- Holds the charging contacts and two rubber buffers at a mobile robot's tail, so that docking knocks go into the frame and not into the plastic cover.
- Datum: the contacts' mounting face, y = 0, on the robot's middle; y points out of the tail.
- Two steel posts, 30 mm square, have their inner faces at x = ±105 and reach from y = -69 to -39.
- Contact block: two M4 screws at x = ±46. Its plug passes back through the middle and needs 30 x 14 mm, with fully rounded ends.
- Buffers: an M8 stud each, at x = ±76, on the same height.
- A foam gasket 52 mm high presses on the mounting face.
- Load: 640 N on each buffer when the loaded robot backs into a dock.
- Splash water. 150 a year.

The face has to stand 39 mm behind the posts and span the gap between them. A folded yoke does both: a back 210 mm wide and two legs that lap the posts' inner faces by 20 mm, where they are welded.

It is cut from 5 mm S235 and is 52 mm high, as the gasket asks. Five millimetres also hold the M4 and M8 threads directly, so no nuts are needed behind the face, where a hand hardly reaches.

The weakest place is the middle, where a slot of 32 x 16 mm lets the plug through. Each buffer pushes 29 mm from the yoke's side, which makes 640 × 29 = 18.6 N m. The 36 mm of height left beside the slot has 36 × 5²/6 = 150 mm³, so the stress is 124 MPa, about half the yield stress. Powder coating protects the steel.

The part in FreeCAD (millimetres):

```python
"""Dock bracket. A yoke between the rear uprights, tapped for the charging contacts and both buffers.
Only y counts from elsewhere than in the brief: the mounting face, the brief's y = 0, lies at y = 479 here. z = 0 is the yoke's mid-height."""

import FreeCAD as App
import Part
from FreeCAD import Vector

Y = Vector(0, 1, 0)
TUBE = 30
HALF_TUBE = TUBE / 2
FLOOR_RAIL_X = 120
REAR_CROSS_Y = 425
HANGER_T = 5
DOCK_Y = 479
DOCK_H = 52
DOCK_PITCH = 92
BUFFER_X = 76


def block(half, start, end, radius):
    """A block of the dock's height from y = start to end, with its two upright edges at the end rounded."""
    box = Part.makeBox(2 * half, end - start, DOCK_H, Vector(-half, start, -DOCK_H / 2))
    edges = [e for e in box.Edges
             if abs(e.CenterOfMass.x) > half - 0.01 and e.CenterOfMass.y > end - 0.01]
    return box.makeFillet(radius, edges)


def channel(half, height, t):
    """A folded U, by its outside sizes, with its back on y = DOCK_Y and bends of one thickness inside."""
    start = DOCK_Y - height
    return block(half, start, DOCK_Y, 2 * t).cut(block(half - t, start, DOCK_Y - t, t))


def slot(w, h, start, end):
    """A slot along x, cut from y = start to end."""
    r = h / 2
    c = w / 2 - r
    wire = Part.Wire([
        Part.LineSegment(Vector(-c, start, -r), Vector(c, start, -r)).toShape(),
        Part.Arc(Vector(c, start, -r), Vector(c + r, start, 0), Vector(c, start, r)).toShape(),
        Part.LineSegment(Vector(c, start, r), Vector(-c, start, r)).toShape(),
        Part.Arc(Vector(-c, start, r), Vector(-c - r, start, 0), Vector(-c, start, -r)).toShape(),
    ])
    return Part.Face(wire).extrude(Y * (end - start))


def bore(d, x, start, end):
    return Part.makeCylinder(d / 2, end - start, Vector(x, start, 0), Y)


part = channel(FLOOR_RAIL_X - HALF_TUBE, DOCK_Y - REAR_CROSS_Y + 5, HANGER_T)
part = part.cut(slot(32, 16, REAR_CROSS_Y, DOCK_Y))
for side in (-1, 1):
    part = part.cut(bore(4, side * DOCK_PITCH / 2, REAR_CROSS_Y, DOCK_Y))
    part = part.cut(bore(8, side * BUFFER_X, REAR_CROSS_Y, DOCK_Y))

result = part
Part.show(result)
```
